Job: join the two uprights of a stacker's moving inner mast at the top, and pass the lifting force from two rams to two chain pulleys. 400 a year.

Datum is the centre of the tie's underside, x toward the forks, y across.
- Uprights: flanges 15 mm thick at x = ±40 to ±55, ending at y = ±256.
- Rams push up 11.7 kN each at (0, ±196), through 30 mm ball washers. A captive screw with a 16 mm shoulder passes down into each rod.
- Pulley brackets, 60 mm square, hang at (0, ±126) and pull down 11 kN each. A light cable sheave's bracket hangs at (15, 56). Each has two M8 threads, 17 mm either side in x.
- At full lift the carriage's cheeks rise past the tie: y = ±234 to ±254, x = ±33.

Stay below z = 45. The uprights' tracks must stay open, and their spacing depends on this part.

Ram and pulley are 70 mm apart, so 11 kN bends the tie with 770 N m. A section 110 × 35 mm, less the countersunk screw holes, works at about 45 MPa. At 20 mm thick it would be near 135 MPa, right beside welded brackets under repeated load.

The tie is flame-cut from 35 mm S355 plate. The faces that matter are then milled in one set-up: the ball washers' pockets, 30.2 mm across and 4 mm deep, and the weld preparation.

Each end has a notch 74 mm wide and 26 mm deep, giving the cheeks 4 mm on three sides. That leaves two horns per end, one for each flange. They are bevelled from both sides to a 3 mm land. The lands touch the flanges and set the uprights 512 mm apart, and the bevels let the weld go right through. Dressed flush, it leaves the tracks open.

CAD program (OpenSCAD, mm):

```openscad
// Top tie. The datum, the centre of its underside, lies here at x = 345, y = 0, z = 0.

$fn = 96;
eps = 0.01;

SIDES = [-1, 1];
MAST_FRONT = 290;
CHANNEL_H = 47;
TRACK = 80;
CHANNEL_T = 15;
CHANNEL_W = TRACK + 2 * CHANNEL_T;
MAST_X = MAST_FRONT + CHANNEL_W / 2;
INNER_Y = 303;
TOE_Y = INNER_Y - CHANNEL_H;
TOP_TIE_T = 35;
TIE_BEVEL = 6;  // double bevel of the top tie's butt welds
TIE_LAND = 3;
RAM_Y = 196;
SEAT_D = 30;
SEAT_BORE = 19;
SEAT_POCKET = SEAT_D + 0.2;
SEAT_SUNK = 4;
CHAIN_Y = 126;
LOOM_Y = 56;
SHEAVE_X = 360;
CLEVIS_SCREWS = 17;
CLEVIS_SCREW = 8;
CHEEK_Y = 234;
CHEEK_LOBE = 33;
CLEAR = 9;
SINK = 2.24 * CLEVIS_SCREW;

PULLEY_AT = [[MAST_X, -CHAIN_Y], [MAST_X, CHAIN_Y], [SHEAVE_X, LOOM_Y]];
CLEVIS_SEATS = [for (p = PULLEY_AT, s = SIDES) p + [s * CLEVIS_SCREWS, 0]];
TIE_NOTCH = CHEEK_LOBE + 4;
TIE_NOTCH_R = 5;
TIE_ROOT = CHANNEL_W / 2 - TIE_BEVEL;
TIE_HORN = [
    [CHANNEL_W / 2, TOE_Y - TIE_BEVEL],
    [TIE_ROOT, TOE_Y],
    [TIE_ROOT - TIE_LAND, TOE_Y],
    [TIE_NOTCH, TOE_Y - TIE_ROOT + TIE_LAND + TIE_NOTCH]
];

// The half outline and its mirror image in the first axis.
function across_v(half) =
    concat(half, [for (i = [len(half) - 1 : -1 : 0]) [half[i][0], -half[i][1]]]);

function across_u(half) =
    concat(half, [for (i = [len(half) - 1 : -1 : 0]) [-half[i][0], half[i][1]]]);

module tie_outline() {
    half = concat(TIE_HORN, [[TIE_NOTCH, CHEEK_Y - 4]]);
    translate([MAST_X, 0])
        offset(r = -TIE_NOTCH_R) offset(delta = TIE_NOTCH_R)
            polygon(across_v(across_u(half)));
}

// A countersunk clearance hole, sunk from the top face.
module clevis_hole() {
    translate([0, 0, -eps])
        cylinder(d = CLEAR, h = TOP_TIE_T + 2 * eps);
    translate([0, 0, TOP_TIE_T - SINK / 2])
        cylinder(r1 = 0, r2 = SINK / 2 + eps, h = SINK / 2 + eps);
}

module ram_seat() {
    translate([0, 0, -eps]) {
        cylinder(d = SEAT_POCKET, h = SEAT_SUNK + eps);
        cylinder(d = SEAT_BORE, h = TOP_TIE_T + 2 * eps);
    }
}

// Its horns are bevelled from both sides, welded right through to the flanges and dressed flush; these welds work at under 30 MPa.
// The tracks stay open: the cheeks' lobes rise into its notches, and their shoulders meet it 18 mm past full lift.
module top_tie() {
    difference() {
        linear_extrude(TOP_TIE_T) tie_outline();
        for (s = SIDES)
            translate([MAST_X, s * RAM_Y, 0]) ram_seat();
        for (at = CLEVIS_SEATS)
            translate(at) clevis_hole();
    }
}

top_tie();
```
